This is the outer body of a 30 A locking plug, turned by hand and pulled by its cord with 133 N; 200,000 are needed a year. Measured back from the plug's face, it takes a 44 mm insert 10 mm deep and a 43.8 mm flange 2 mm thick, keyed by a 3.4 mm slot at 25 degrees and held by three 3.5 mm thread-forming screws on a 37 mm circle (60, 180, 300 degrees) that reach 21 mm, while terminals 40.8 mm across end at 33.8 mm. Within 80 mm of length and a 60 mm circle it must also hold 8.5 to 18 mm cord against a sliding jaw, 37 mm wide and 10 mm long, with two 3.5 mm screws 27 mm apart, and seat a snap-in liner (prongs 9.2 mm across, 2.8 mm thick) and a rubber seal (29 mm rim, 2.2 mm wide).

Insulation, toughness and a complex shape point to flame-retardant nylon, injection moulded. The 44.5 mm bore stops on a ledge 12 mm behind the face, which backs the flange and takes the push. A 3 mm key enters the slot.

Three 7.5 mm bosses carry 2.8 mm pilots. They are cored from the rear too, to avoid thick lumps. A 133 N pull puts 44 N on each screw.

The fixed half of the cord grip is moulded on, so no joint can slip under pull. Two cheeks guide the jaw with 0.2 mm a side. One mould slide forms the groove in the seat, the liner's 9.4 × 3 mm window and the clamp pilots.

Two rings on the floor leave a 1.7 mm groove that squeezes the seal's rim. Outside, 72 grooves 0.6 mm deep give grip. They run along the draw, so they need no slides, and leave about 1.3 mm of wall over the bore.

The part in FreeCAD (millimetres):

```python
"""Housing."""

import FreeCAD as App
import Part
from FreeCAD import Vector
from math import radians, sin, sqrt, tan

DRAFT, FINE_DRAFT = 1, 0.6
PLAY, WALL, ROOT_R, LEAD_IN = 0.2, 1.8, 0.6, 0.5
SCREW_CIRCLE = 37
SCREW_AT = 60
INSERT_H = 10
BOSS_D = 7.5
INDEX_AT, INDEX_W, INDEX_Z = 25, 3, -4  # the key that sets the insert one way in the housing
COVER_T = 2
HOUSING_D, BORE_D, RIM_BEVEL = 48.5, 44.5, 0.5
GROUPS, GROOVES, GROOVE_PITCH, GROOVE_W, GROOVE_H = 8, 9, 3.75, 1.5, 0.6
RIM_Z, BAND_L, BODY_D, REAR_Z, REAR_T, REAR_R = -1.5, 22, 46, -58, 2.5, 0.4
LEDGE_D, LEDGE_Z, FLOOR_Z = 42, -INSERT_H - COVER_T, REAR_Z + REAR_T
PILOT_H, BOSS_CORE_D, CORD_HOLE = 16, 4.8, 21
GRIP_D = 44
GRIP_BEVEL = 2
GRIP_SCREWS = 27
JAW_X = -1.5
JAW_W = 37
JAW_H = 10
GRIP_Z = REAR_Z - PLAY - JAW_H / 2
SEAT_R = 9.25
SEAT_FLARE = 10
SADDLE_X, SADDLE_R, SADDLE_BOSS_W, SADDLE_CORE_L, CHEEK_X = -8.5, 13.5, 6.6, 10.5, 9
LATCH_W, LATCH_H = 9.4, 3  # the saddle's window for the reducer
GLAND_D, GLAND_W, GLAND_H, GLAND_T, GLAND_GAP = 27, 1.7, 4, 1.4, (100, 135)
SCREW_D = 3.5
SCREW_PITCH = 1.57
SCREW_THREAD = 7.5
PILOT, CLEARANCE = 0.8, 0.4  # a pilot's share of the diameter; what a through hole has over it

ORIGIN, X_AXIS, UP, DOWN = Vector(0, 0, 0), Vector(1, 0, 0), Vector(0, 0, 1), Vector(0, 0, -1)
SCREW_ANGLES = [SCREW_AT + i * 120 for i in range(3)]


def level(shape, z):
    return shape.translated(Vector(0, 0, z))


def lean(height, angle=DRAFT):
    return abs(height) * tan(radians(angle))


def polar(shape, radius, angle):
    return shape.translated(Vector(radius, 0, 0)).rotated(ORIGIN, UP, angle)


def along_x(shape):
    """Turns x to y, y to z and z to x."""
    return shape.rotated(ORIGIN, Vector(1, 1, 1), 120)


def end_edges(shape, pick):
    """The edges of the lowest (min) or highest (max) face."""
    return pick(shape.Faces, key=lambda face: face.CenterOfMass.z).Edges


def revolved(points):
    """A solid of revolution about z, from its (radius, z) outline."""
    outline = [Vector(r, 0, z) for r, z in points]
    return Part.Face(Part.makePolygon(outline + outline[:1])).revolve(ORIGIN, UP, 360)


def frustum(length, width, end_length, end_width, height):
    """A block centred on z whose rectangle changes from z = 0 to the height."""
    return Part.makeWedge(
        -length / 2, 0, -width / 2, -end_width / 2, -end_length / 2,
        length / 2, height, width / 2, end_width / 2, end_length / 2,
    ).rotated(ORIGIN, X_AXIS, 90)


def slot(length, width, end_width, height):
    """A drafted block with round ends, along x."""
    straight = length - width
    end = Part.makeCone(width / 2, end_width / 2, height, ORIGIN, UP, 180)
    ends = [
        end.rotated(ORIGIN, UP, -90 * side).translated(Vector(side * straight / 2, 0, 0))
        for side in (-1, 1)
    ]
    return frustum(straight, width, straight, end_width, height).fuse(ends).removeSplitter()


def flared(core, radius, height):
    """A core outline with this radius round it, which the draft widens over the height."""
    face = Part.Face(core)
    near = face.makeOffset2D(radius).Wires[0]
    far = face.makeOffset2D(radius + lean(height, FINE_DRAFT)).Wires[0]
    return Part.makeLoft([near, level(far, height)], True, True)


def grip_outline():
    """The bevelled round that jaw, saddle and cheeks share, about the clamp screws' level."""
    height = JAW_H + PLAY
    outline = Part.makeCone(GRIP_D / 2 - lean(height), GRIP_D / 2, height, Vector(0, 0, -JAW_H / 2))
    return outline.makeChamfer(GRIP_BEVEL, end_edges(outline, min))


def saddle_hollows(height):
    """The bay behind the seat, and a pocket outside each boss"""
    # The outlines run through the centres of the corner radii
    bay_r = SADDLE_R + ROOT_R
    bay_y = (GRIP_SCREWS - SADDLE_BOSS_W) / 2 - ROOT_R
    bay_x = -sqrt(bay_r**2 - bay_y**2)
    right, left = Vector(bay_x, -bay_y, 0), Vector(bay_x, bay_y, 0)
    bay = Part.Wire(
        [
            Part.Arc(right, Vector(-bay_r, 0, 0), left).toShape(),
            Part.makePolygon([left, Vector(-GRIP_D, bay_y, 0)]).Edges[0],
            Part.makePolygon([Vector(-GRIP_D, bay_y, 0), Vector(-GRIP_D, -bay_y, 0)]).Edges[0],
            Part.makePolygon([Vector(-GRIP_D, -bay_y, 0), right]).Edges[0],
        ]
    )

    pocket_r = GRIP_D / 2 - WALL - ROOT_R
    pocket_x = JAW_X - WALL - ROOT_R
    pocket_y = (GRIP_SCREWS + SADDLE_BOSS_W) / 2 + ROOT_R
    corner = Vector(pocket_x, pocket_y, 0)
    start = Vector(pocket_x, sqrt(pocket_r**2 - pocket_x**2), 0)
    end = Vector(-sqrt(pocket_r**2 - pocket_y**2), pocket_y, 0)
    middle = (start + end) * (pocket_r / (start + end).Length)
    pocket = Part.Wire(
        [
            Part.LineSegment(corner, start).toShape(),
            Part.Arc(start, middle, end).toShape(),
            Part.LineSegment(end, corner).toShape(),
        ]
    )
    pocket = flared(pocket, ROOT_R, -height)
    return [flared(bay, ROOT_R, -height), pocket, pocket.mirror(ORIGIN, Vector(0, 1, 0))]


def saddle():
    """The housing's half of the cord grip: a ribbed seat between two screw bosses, and two cheeks that guide the jaw"""
    top, height = REAR_Z - GRIP_Z, JAW_H + PLAY
    spread = 2 * lean(height, FINE_DRAFT)
    room_w = JAW_W + 2 * PLAY
    jaw_room = frustum(GRIP_D + spread, room_w + spread, GRIP_D, room_w, height).translated(
        Vector(JAW_X + GRIP_D / 2, 0, top - height)
    )
    seat = Part.makeCone(
        SEAT_R, SEAT_R + lean(height, FINE_DRAFT), height, Vector(SADDLE_X + SEAT_R, 0, top), DOWN
    )
    flare = Part.makeCone(
        CORD_HOLE / 2,
        CORD_HOLE / 2 + lean(JAW_H, SEAT_FLARE),
        JAW_H,
        Vector(0, 0, -LATCH_H / 2 - WALL),
        DOWN,
    )
    block_w = GRIP_D + 2 * WALL
    block = frustum(GRIP_D - spread, block_w - spread, GRIP_D, block_w, height).translated(
        Vector(CHEEK_X - GRIP_D / 2, 0, top - height)
    )
    shape = block.cut(jaw_room).cut(seat).common(grip_outline())
    for hollow in saddle_hollows(height):
        shape = shape.cut(level(hollow, top))
    return level(shape.cut(flare).removeSplitter(), GRIP_Z)


def pilot_hole(depth):
    """For a thread-forming screw, with a lead-in."""
    mouth = PILOT * SCREW_D / 2 + lean(SCREW_THREAD / 2, FINE_DRAFT)
    hole = Part.makeCone(mouth, mouth - lean(depth, FINE_DRAFT), depth, ORIGIN, DOWN)
    lead_in = Part.makeCone(
        (SCREW_D + CLEARANCE) / 2, PILOT * SCREW_D / 2 - PLAY, SCREW_PITCH, ORIGIN, DOWN
    )
    return hole.fuse(lead_in).removeSplitter()


def saddle_holes():
    """What opens toward the jaw: the groove between the seat's two ribs, the reducer's window, and the screws' pilots with their lead-ins"""
    x, y = LATCH_W / 2, LATCH_H / 2
    latch = Part.makePolygon(
        [Vector(-x, -y, 0), Vector(x, -y, 0), Vector(x, y, 0), Vector(-x, y, 0), Vector(-x, -y, 0)]
    )
    window = along_x(flared(latch, lean(PLAY, FINE_DRAFT), SADDLE_R + SADDLE_X)).translated(
        Vector(-SADDLE_R, 0, 0)
    )
    pilot = along_x(pilot_hole(GRIP_D / 2 - WALL))
    pilots = [pilot.translated(Vector(JAW_X, side * GRIP_SCREWS / 2, 0)) for side in (-1, 1)]
    groove_l = CORD_HOLE / 2 + JAW_X
    groove = frustum(
        CORD_HOLE,
        LATCH_H + PLAY - 2 * lean(PLAY, FINE_DRAFT),
        CORD_HOLE,
        LATCH_H + PLAY + 2 * lean(groove_l, FINE_DRAFT),
        groove_l + PLAY,
    )
    groove = along_x(groove).translated(Vector(-CORD_HOLE / 2 - PLAY, 0, 0))
    groove = groove.common(Part.makeCylinder(CORD_HOLE / 2, JAW_H, Vector(0, 0, -JAW_H / 2)))
    return level(groove.fuse([window] + pilots), GRIP_Z)


def housing_outside():
    """The housing before it is hollowed: ribbed band, body and saddle."""
    band_end, step = RIM_Z - BAND_L, (HOUSING_D - BODY_D) / 2
    groove_top, groove_l = RIM_Z + GROOVE_H, BAND_L + 2 * step
    groove = Part.Face(
        Part.makePolygon(
            [
                Vector(-GROOVE_H, 0, groove_top),
                Vector(GROOVE_H, -GROOVE_W, groove_top),
                Vector(GROOVE_H, GROOVE_W, groove_top),
                Vector(-GROOVE_H, 0, groove_top),
            ]
        )
    ).extrude(Vector(-lean(groove_l), 0, -groove_l))
    body = revolved(
        [
            (0, RIM_Z),
            (0, REAR_Z),
            (BODY_D / 2 - lean(REAR_Z - band_end), REAR_Z),
            (BODY_D / 2, band_end - step),
            (HOUSING_D / 2 - lean(BAND_L), band_end),
            (HOUSING_D / 2, RIM_Z - RIM_BEVEL),
            (HOUSING_D / 2 - RIM_BEVEL, RIM_Z),
        ]
    )
    body = body.makeFillet(REAR_R, end_edges(body, min))
    for group in range(GROUPS):
        first = SCREW_AT + group * 360 / GROUPS - (GROOVES - 1) / 2 * GROOVE_PITCH
        body = body.cut(
            [polar(groove, HOUSING_D / 2, first + i * GROOVE_PITCH) for i in range(GROOVES)]
        )
    # The screw bosses are cored from the rear
    core_h = LEDGE_Z - PILOT_H - WALL - REAR_Z
    core = Part.makeCone(
        BOSS_CORE_D / 2, BOSS_CORE_D / 2 - lean(core_h, FINE_DRAFT), core_h, Vector(0, 0, REAR_Z)
    )
    cores = [polar(core, SCREW_CIRCLE / 2, angle) for angle in SCREW_ANGLES]
    return body.fuse(saddle()).cut(cores)


def cord_hole():
    """It ends on the saddle's first rib"""
    return Part.makeCone(
        CORD_HOLE / 2, CORD_HOLE / 2 + lean(JAW_H), JAW_H, Vector(0, 0, GRIP_Z + LATCH_H / 2 + WALL)
    )


def gland():
    """Two rings on the housing's floor, with the groove for the seal's rim between them"""
    rings = []
    for side in (-1, 1):
        ring_r = GLAND_D / 2 + side * (GLAND_W + GLAND_T) / 2
        top_t = GLAND_T - 2 * lean(GLAND_H, FINE_DRAFT)
        ring = revolved(
            [
                (ring_r - GLAND_T / 2, FLOOR_Z),
                (ring_r + GLAND_T / 2, FLOOR_Z),
                (ring_r + top_t / 2, FLOOR_Z + GLAND_H),
                (ring_r - top_t / 2, FLOOR_Z + GLAND_H),
            ]
        )
        rings.append(ring.makeFillet(LEAD_IN, end_edges(ring, max)))
    inner, outer = rings
    # the outer ring is open where the saddle's bosses are cored
    start, end = GLAND_GAP
    middle = (start + end) / 2
    half = radians(end - start) / 2
    apex = Vector(0, 0, FLOOR_Z)
    gap_y = GLAND_D * tan(half)
    # The slant of the extrusion gives both sides of the gap their draft
    gap = Part.Face(
        Part.makePolygon(
            [apex, Vector(GLAND_D, -gap_y, FLOOR_Z), Vector(GLAND_D, gap_y, FLOOR_Z), apex]
        )
    ).extrude(Vector(-lean(JAW_H) / sin(half), 0, JAW_H))
    for angle in (middle, -middle):
        outer = outer.cut(gap.rotated(ORIGIN, UP, angle))
    return [inner, outer]


key_h = INDEX_Z - LEDGE_Z
key_end = INDEX_W - 2 * lean(key_h, FINE_DRAFT)
key = frustum(INDEX_W, INDEX_W, key_end, key_end, key_h)
key = key.makeChamfer(2 * LEAD_IN, end_edges(key, max))
key = level(polar(key, (LEDGE_D + PLAY + INDEX_W) / 2, INDEX_AT), LEDGE_Z)

# Bore for the insert, ledge for the cover, key and screw bosses
boss_h = LEDGE_Z - FLOOR_Z
boss = level(slot(2 * BOSS_D, BOSS_D, BOSS_D - 2 * lean(boss_h, FINE_DRAFT), boss_h), FLOOR_Z)
bosses = [polar(boss, SCREW_CIRCLE / 2 + BOSS_D / 2, angle) for angle in SCREW_ANGLES]
room = revolved(
    [
        (0, RIM_Z),
        (0, FLOOR_Z),
        (LEDGE_D / 2 - lean(FLOOR_Z - LEDGE_Z), FLOOR_Z),
        (LEDGE_D / 2, LEDGE_Z),
        (BORE_D / 2 - lean(LEDGE_Z - RIM_Z, FINE_DRAFT), LEDGE_Z),
        (BORE_D / 2, RIM_Z - LEAD_IN),
        (BORE_D / 2 + PLAY, RIM_Z),
    ]
)
room = room.makeFillet(ROOT_R, end_edges(room, min)).cut(key).cut(bosses)

# The saddle's bosses are cored from inside
core_w = SADDLE_BOSS_W - 2 * COVER_T
saddle_core = slot(SADDLE_CORE_L, core_w, core_w + 2 * lean(JAW_H, FINE_DRAFT), JAW_H)
saddle_cores = [
    saddle_core.translated(
        Vector(
            JAW_X - WALL - SADDLE_CORE_L / 2, side * GRIP_SCREWS / 2, GRIP_Z + SADDLE_BOSS_W / 2
        )
    )
    for side in (-1, 1)
]

screw_pilot = level(pilot_hole(PILOT_H), LEDGE_Z)
screw_pilots = [polar(screw_pilot, SCREW_CIRCLE / 2, angle) for angle in SCREW_ANGLES]

result = (
    housing_outside()
    .cut(room)
    .fuse(gland())
    .cut(saddle_cores)
    .cut(cord_hole())
    .cut(saddle_holes())
    .cut(screw_pilots)
    .removeSplitter()
)
Part.show(result)
```
